We need the standing column of a table-top robot arm. It holds the base drive and carries everything above. Heights are from the table.

Below, a steel foot ends at 38 mm with a spigot of 87.96 mm, 3 mm high. Six M6 screws come up through it on a 99 mm circle and reach 12 mm into your part, beside a 5 mm dowel on the same circle. A trim ring, 12 mm wide, 117.5 mm outside and 110.9 mm inside, sits round the bottom end.

The drive is lowered in from above. Its flange is 110 mm across and rests at 170 mm; its body below is 90 mm, with an O-ring at 165 mm. Eight M5 screws and a 5 mm dowel hold it on a 100 mm circle, where four more screw tips stand out 4 mm. The M5 screws reach 9 mm into your part. Seen from above, anticlockwise from the drive's dowel, these twelve screws start at 15° and follow every 30°, with the four tips at 45°, 135°, 225° and 315°; the foot's screws start at 10° and follow every 60°, with their dowel at 40°. A dimple outside, at 90° and 230 mm, marks the drive's zero against one on the turning link. The turning link begins at 234 mm and is 116 mm across; a foam seal needs a 1 mm gap.

Loads: 140 N·m bending with the arm held level, 333 N·m bending at the shoulder drive's peak, and 333 N·m peak torque from the base drive. Splashes may get in at the seam. 150 a year.

Thick 6061 tube suits a part that is round inside and out: it is turned and bored, with little waste and no tooling.

The outside is 116 mm, to match the link above, and the top stops at 233 mm for the 1 mm seam. At the bottom the bore is 88 mm and the ring seat 110.8 mm. That section sees about 4.1 MPa under 333 N·m of bending, holes aside, so the wall is set by the M6 threads: they keep 2.5 mm of metal inside and 2.9 mm outside.

The drive's flange needs a 111 mm bore down to the ledge at 170 mm. This leaves a 2.5 mm wall, but the load enters at the ledge, below it. A 90 mm bore under the ledge centres the drive and gives the O-ring its sealing surface. The ledge threads lie 63 mm deep, so they need long tools and a jig.

A 2.5 mm hole just above the ledge drains water that passes the seam.

The model, in build123d:

```python
"""Column."""

import math
from dataclasses import dataclass, replace
from functools import cache
from build123d import *

CLOCKED = (0, -90, -90, -90, -90, -90, 135)  # how far each drive is turned in its link, so that its plugs have room
MARK_D, MARK_DEPTH, MARK_AWAY, MARK_ANGLE = 2, 0.8, 4, 90  # two dimples face each other across each seam at the zero
SLIP = 0.05
PRESS = 0.01  # on the diameter, under a bearing ring or round a dowel
LEAD = 0.4  # lead-in chamfer
ROLL_GAP = 1  # between two links that roll on each other
PITCH = {1.6: 0.35, 2.5: 0.45, 3: 0.5, 4: 0.7, 5: 0.8, 6: 1, 10: 1.5}
CLEAR = {1.6: 1.8, 2.5: 2.9, 3: 3.4, 4: 4.5, 5: 5.5, 6: 6.6, 10: 11}
FLANGE_T, REGISTER = 6, 2  # motor housing: its flange, and its pilots for circular spline and brake plate
BALL_W = 4
RECESS_H = 5
NIP, SHIM_T = 0.2, 0.15  # the output bearing stands out of its housing by NIP; friction shims on both faces of the hub
DOWEL_IN = 7
BRAKE_L = 11.5
PILLAR_H = 12
READER_T = 1.2
SPACER_H = 3
BOARD_T = 1.6
MOUNT_ANGLES = tuple(22.5 + 45 * k for k in range(8))


@dataclass(frozen=True)
class Motor:
    """A frameless motor with the shaft, brake and encoder that go with it."""

    frame: int  # motors of one frame share shaft, bearings, brake and encoder
    od: float
    stack: float
    ends: float  # end windings
    gap_d: float
    bore: float
    rim: float  # bare end face of the stack
    overhang: float  # of the rotor, at each end of the stack
    wall: float  # of the housing, before the end windings
    nose: float  # how far the housing reaches toward the gear, round the input seal
    seal: tuple  # input seal: outside, width
    plate: float  # the brake plate's thickness
    torque: float
    amps: float
    journal: float
    bearing: str
    bearing_od: float
    hollow: float
    tail: float
    flats: float
    tip_screw: float
    tip_screws: int
    case: float
    plate_pcd: float
    tube: float
    way: float  # the tube's bore
    passage: float  # the hole in the next link
    tube_bearing: str
    tube_bearing_od: float
    tube_seal_od: float
    brake_d: float
    brake_bore: float
    brake_pcd: float
    brake_torque: float
    lead_r: float
    grams: tuple  # stator, rotor, brake

    seal_low = property(lambda m: m.nose - m.seal[1])
    front_bearing = property(lambda m: m.seal_low - 1 - BALL_W)
    boss_r = property(lambda m: m.bearing_od / 2 + 2)  # round the seal and that bearing
    winding_r = property(lambda m: m.od / 2 - m.rim + 0.5)
    stack_top = property(lambda m: -m.wall - 0.5 - m.ends)
    stack_low = property(lambda m: m.stack_top - m.stack)
    rotor_top = property(lambda m: m.stack_top + m.overhang)
    rotor_low = property(lambda m: m.stack_low - m.overhang)
    plate_front = property(lambda m: m.stack_low - m.ends - 0.5)
    case_end = property(lambda m: m.plate_front - REGISTER)
    plate_back = property(lambda m: m.plate_front - m.plate)
    rear_bearing = property(lambda m: m.plate_back + 2.5)
    tail_top = property(lambda m: m.plate_back + 0.5)  # inside the plate, so that the brake disc floats
    brake_back = property(lambda m: m.plate_back - BRAKE_L)
    shaft_end = property(lambda m: m.brake_back + 3.5)
    board_front = property(lambda m: m.plate_back - PILLAR_H - READER_T - SPACER_H)
    board_back = property(lambda m: m.board_front - BOARD_T)
    heat_sink = property(lambda m: m.frame > 50)  # at rated current its board loses 5 to 7 W, the small frame's 2


MOTOR_70 = Motor(frame=70, od=70, stack=18, ends=5, gap_d=51, bore=40, rim=2, overhang=2, wall=3, nose=6, seal=(37, 4), plate=4,
                 torque=1.25, amps=8.2, journal=30, bearing="6706", bearing_od=37,
                 hollow=19, tail=26, flats=24, tip_screw=2.5, tip_screws=6, case=85, plate_pcd=77.5,
                 tube=15, way=13, passage=15, tube_bearing="6702", tube_bearing_od=21, tube_seal_od=21,
                 brake_d=56, brake_bore=38, brake_pcd=48, brake_torque=1.3, lead_r=31, grams=(273, 112, 160))
MOTOR_76 = replace(MOTOR_70, od=76, gap_d=54, torque=1.5, amps=9.8, case=90, plate_pcd=83, grams=(330, 150, 160))
MOTOR_50 = Motor(frame=50, od=50, stack=14, ends=4, gap_d=35, bore=26, rim=1.6, overhang=1, wall=4.5, nose=REGISTER, seal=(26, 3), plate=5.5,
                 torque=0.42, amps=4.4, journal=20, bearing="6704", bearing_od=27,
                 hollow=13, tail=18, flats=17, tip_screw=1.6, tip_screws=6, case=71, plate_pcd=62,
                 tube=10, way=8.4, passage=10, tube_bearing="6700", tube_bearing_od=15, tube_seal_od=14,
                 brake_d=40, brake_bore=28, brake_pcd=34, brake_torque=0.32, lead_r=22.5, grams=(113, 49, 70))


@dataclass(frozen=True)
class Gear:
    """A strain wave cup set on a crossed roller bearing."""

    size: int
    ratio: int
    motor: Motor
    rating: tuple  # the set's rated torque; the joint's rated and peak torque and speed
    od: float
    width: float
    pcd: float
    screw: float
    screws: int
    screw_l: float
    case_pcd: float  # of the screws that hold the cartridge together
    register: float
    spigot: tuple  # of the circular spline, toward the cup: diameter, height
    teeth_d: float
    cam_w: float  # width of the wave generator's cam and flexible bearing
    room: float  # the bore that the flexing cup and its grease need
    cup: float  # length to the flexspline's boss face
    boss: float
    boss_t: float
    boss_bore: float
    hub_pcd: float
    hub_screw: float
    hub_screws: int
    hub_screw_l: float
    dowel_l: float
    web: float  # of the link on the hub
    link_pcd: float
    link_screw: float
    link_screw_l: float
    race_z: float
    race_bore: float
    race_od: float
    race_w: float
    roller: float
    seal: tuple  # output seal: bore, outside
    seam_seal: tuple  # bore, outside
    barrel: float
    flange: float
    mount_pcd: float
    mount_screw: float
    mount_screw_l: float
    clamp_pcd: float
    clamp_screw: float
    clamp_screws: int
    grams: tuple  # circular spline, flexspline, wave generator, outer ring, inner ring, shim

    teeth_top = property(lambda g: g.width + g.spigot[1])
    out = property(lambda g: g.race_z + g.race_w)
    rim = property(lambda g: g.out - NIP)
    hub_back = property(lambda g: g.cup + SHIM_T)
    floor = property(lambda g: g.out + RECESS_H)
    top = property(lambda g: g.floor + g.web)
    hub_front = property(lambda g: g.floor - SHIM_T)
    pinned = property(lambda g: g.case_pcd > g.od)  # the screws pass outside the circular spline, which is clamped and doweled
    stepped = property(lambda g: g.barrel < g.od)  # the link's screws pass through the circular spline


GEAR_32 = Gear(size=32, ratio=160, motor=MOTOR_76, rating=(178, 156, 333, 90), od=110, width=14, pcd=100, screw=5, screws=12, screw_l=30, case_pcd=100,
               register=88, spigot=(90, 3), teeth_d=81.3, cam_w=11.8, room=86, seam_seal=(111, 116),
               cup=37.8, boss=52, boss_t=6.8, boss_bore=26, hub_pcd=40, hub_screw=5, hub_screws=8, hub_screw_l=16, dowel_l=32,
               web=10, link_pcd=40, link_screw=5, link_screw_l=16, race_z=40, race_bore=50, race_od=80, race_w=13, roller=4.9, seal=(60, 70), barrel=91,
               flange=110, mount_pcd=100, mount_screw=5, mount_screw_l=35, clamp_pcd=84.5, clamp_screw=2.5, clamp_screws=16, grams=(445, 178, 267, 157, 113, 1.1))
GEAR_25 = Gear(size=25, ratio=100, motor=MOTOR_70, rating=(67, 67, 157, 120), od=85, width=10, pcd=75, screw=4, screws=8, screw_l=45, case_pcd=75,
               register=68, spigot=(67, 3), teeth_d=63.5, cam_w=9, room=66, seam_seal=(98, 103),
               cup=31.8, boss=40, boss_t=5.3, boss_bore=20, hub_pcd=30, hub_screw=4, hub_screws=8, hub_screw_l=12, dowel_l=26,
               web=8, link_pcd=30, link_screw=4, link_screw_l=12, race_z=34, race_bore=40, race_od=65, race_w=10, roller=3.8, seal=(50, 58), barrel=85,
               flange=97, mount_pcd=91.5, mount_screw=3, mount_screw_l=12, clamp_pcd=75, clamp_screw=3, clamp_screws=16, grams=(210, 84, 126, 93, 67, 0.7))
GEAR_17 = Gear(size=17, ratio=100, motor=MOTOR_50, rating=(24, 24, 54, 180), od=60, width=6.5, pcd=54, screw=3, screws=8, screw_l=40, case_pcd=63.5,
               register=48, spigot=(48, 2.5), teeth_d=43.2, cam_w=6.2, room=46, seam_seal=(89, 95),
               cup=27.9, boss=27.2, boss_t=3.6, boss_bore=13, hub_pcd=19, hub_screw=3, hub_screws=6, hub_screw_l=10, dowel_l=16,
               web=7, link_pcd=22, link_screw=4, link_screw_l=12, race_z=30, race_bore=30, race_od=55, race_w=10, roller=3.8, seal=(40, 47), barrel=72,
               flange=85, mount_pcd=79, mount_screw=3, mount_screw_l=12, clamp_pcd=63.5, clamp_screw=3, clamp_screws=8, grams=(75, 30, 45, 72, 48, 0.4))
GEARS = (GEAR_32, GEAR_32, GEAR_25, GEAR_25, GEAR_17, GEAR_17, GEAR_17)
RING_W = 12
RING_T = 3.3
COLLAR_H = 38
COLUMN_D = 116
COLUMN_BORE = 88
COLUMN_PCD = 99
COLUMN_SCREW = 6
COLUMN_DOWEL_AT = 40
WEEP_D = 2.5  # drains the well round the gear of J1
J1_SEAM = 234
J1_RING = 117.5
J1_AT = J1_SEAM - GEAR_32.floor


def polar(r, angle):
    return r * math.cos(math.radians(angle)), r * math.sin(math.radians(angle))


FLIP = Rot(180, 0, 0)


def outline(*corners):
    """A face in xy through (x, y) or (x, y, edge): a chamfer, or a radius if edge is negative."""
    points, bends = [Vector(*c[:2]) for c in corners], []
    for k, corner in enumerate(corners):
        at, edge = points[k], corner[2] if len(corner) > 2 else 0
        back, on = (points[k - 1] - at).normalized(), (points[(k + 1) % len(points)] - at).normalized()
        if edge >= 0:
            bends.append([at + back * edge, at + on * edge] if edge else [at])
            continue
        half = math.acos(back.dot(on)) / 2
        reach = -edge / math.tan(half)
        bends.append([at + back * reach, at + (back + on).normalized() * (edge - edge / math.sin(half)), at + on * reach])
    edges = []
    for bend, following in zip(bends, bends[1:] + bends[:1]):
        if len(bend) > 1:
            edges.append(Edge.make_line(*bend) if len(bend) == 2 else Edge.make_three_point_arc(*bend))
        if (following[0] - bend[-1]).length > 1e-6:
            edges.append(Edge.make_line(bend[-1], following[0]))
    return Face(Wire(edges))


def half_section(*corners):
    """The same through (r, z), to revolve about z."""
    return Plane.XZ * outline(*corners)


def spaced(count, first=0):
    return [first + 360 * k / count for k in range(count)]


def on_circle(pcd, angles, z, up=True):
    return [Pos(*polar(pcd / 2, a), z) * (Pos() if up else FLIP) for a in angles]


def radial(d, angles, z):
    return [Rot(0, 0, a) * Pos(d / 2, 0, z) * Rot(0, 90, 0) for a in angles]


def within(frame, places):
    return [frame * place for place in places]


@dataclass(eq=False)
class Holes:
    """Like holes. Each place is a mouth, with z pointing out of it."""

    at: list
    d: float
    depth: float
    kind: str = "drill"  # or "tap", "ream"
    blind: bool = False
    counterbore: tuple = ()
    countersink: float = 0

    pitch = property(lambda h: PITCH.get(h.d, 0))
    drill = property(lambda h: round({"drill": h.d, "tap": h.d - h.pitch, "ream": round(h.d, 1) - (0.1 if h.blind else 0.2)}[h.kind], 2))
    run_out = property(lambda h: {"drill": 0, "tap": 2 * h.pitch, "ream": 1}[h.kind])
    finish_depth = property(lambda h: h.depth if h.blind else h.depth + h.run_out + 0.3)
    drill_depth = property(lambda h: h.finish_depth + h.run_out)
    tip_depth = property(lambda h: h.drill_depth + 0.3 * h.drill)

    def section(self):
        r = self.d / 2
        mouth = [(r, 0)]
        if self.counterbore:
            mouth = [(self.counterbore[0] / 2, 0), (self.counterbore[0] / 2, -self.counterbore[1]), (r, -self.counterbore[1])]
        if self.countersink:
            mouth = [(self.countersink / 2, 0), (r, r - self.countersink / 2)]
        floor = [(0, -self.depth)]
        if self.blind:
            floor = [(self.drill / 2, -self.depth), (self.drill / 2, -self.drill_depth)] * (self.kind != "drill") + [(0, -self.tip_depth)]
        return half_section((0, 0.05), (mouth[0][0] + (0.05 if self.countersink else 0), 0.05), *mouth[1:], (r, -self.depth), *floor)


def dowel_seats(places, d):
    return Holes(places, d - PRESS, DOWEL_IN, "ream", blind=True)


def zero_marks(places):
    return Holes(places, MARK_D, MARK_DEPTH, blind=True)


def cut_holes(groups):
    """Takes the holes out of the part that is being built."""
    for holes in groups:
        cutter = Solid.revolve(holes.section(), 360, Axis.Z)
        with Locations(*holes.at):
            add(cutter, mode=Mode.SUBTRACT)


def spline_angles(g):
    return spaced(g.screws, 15 if g.stepped else 0)


def cartridge_angles(g):
    """The screws that hold a cartridge together."""
    return spline_angles(g)[1::3] if g.stepped else spline_angles(g)


def mount_angles(g):
    return [a for a in spline_angles(g) if a not in cartridge_angles(g)] if g.stepped else MOUNT_ANGLES


def mount_head(g):
    return g.width + FLANGE_T if g.stepped else 0


def cartridge_head(g):
    return mount_head(g) if g.stepped else g.screw_l - 2 * g.screw


def clock_places(g, z):
    """The dowel between a cartridge and the link that holds it."""
    return on_circle(g.mount_pcd, [0], z)


def mount_holes(n, drive):
    """Threads and a dowel's seat in the ledge that the flange of cartridge n lies on."""
    g, at = GEARS[n - 1], drive * Rot(0, 0, CLOCKED[n - 1])
    depth = g.mount_screw_l - mount_head(g) - FLANGE_T + 1.5
    proud = g.screw_l - cartridge_head(g) - FLANGE_T  # size 32's own screws use the flange's whole thread, and their tips stand in the ledge
    tips = Holes(within(at, on_circle(g.case_pcd, cartridge_angles(g), -FLANGE_T)), CLEAR[g.screw], proud + 1, blind=True)
    return [Holes(within(at, on_circle(g.mount_pcd, mount_angles(g), -FLANGE_T)), g.mount_screw, depth, "tap", blind=True),
            dowel_seats(within(at, clock_places(g, -FLANGE_T)), g.mount_screw), *[tips] * g.stepped]


def column_holes():
    return [*mount_holes(1, Pos(0, 0, J1_AT)), Holes(on_circle(COLUMN_PCD, spaced(6, 10), COLLAR_H, up=False), COLUMN_SCREW, 14, "tap", blind=True),
            Holes(on_circle(COLUMN_PCD, [COLUMN_DOWEL_AT], COLLAR_H, up=False), 5.02, DOWEL_IN, "ream", blind=True),
            Holes(radial(COLUMN_D, [MARK_ANGLE], J1_AT - FLANGE_T + 1), WEEP_D, (COLUMN_D - GEAR_32.flange) / 2, blind=True),
            zero_marks(radial(COLUMN_D, [MARK_ANGLE], J1_SEAM - MARK_AWAY))]


def ring_seat(ring):
    return ring / 2 - RING_T - SLIP


@cache
def make_column():
    top, seat, room, pilot = J1_SEAM - ROLL_GAP, J1_AT - FLANGE_T, GEAR_32.flange / 2 + 0.5, MOTOR_76.case / 2
    waist, land = J1_AT + MOTOR_76.plate_back - 6, COLUMN_BORE / 2 - 0.5
    with BuildPart() as column:
        revolve(half_section((COLUMN_BORE / 2, COLLAR_H, 0.5), (ring_seat(J1_RING), COLLAR_H, 0.5), (ring_seat(J1_RING), COLLAR_H + RING_W),
                             (COLUMN_D / 2, COLLAR_H + RING_W, LEAD), (COLUMN_D / 2, top, LEAD), (room, top, LEAD), (room, seat), (pilot, seat, 1),
                             (pilot, waist), (land, waist - 2), (land, waist - 4), (COLUMN_BORE / 2, waist - 5)), Axis.Z)
        cut_holes(column_holes())
    return column.part


result = make_column()
```
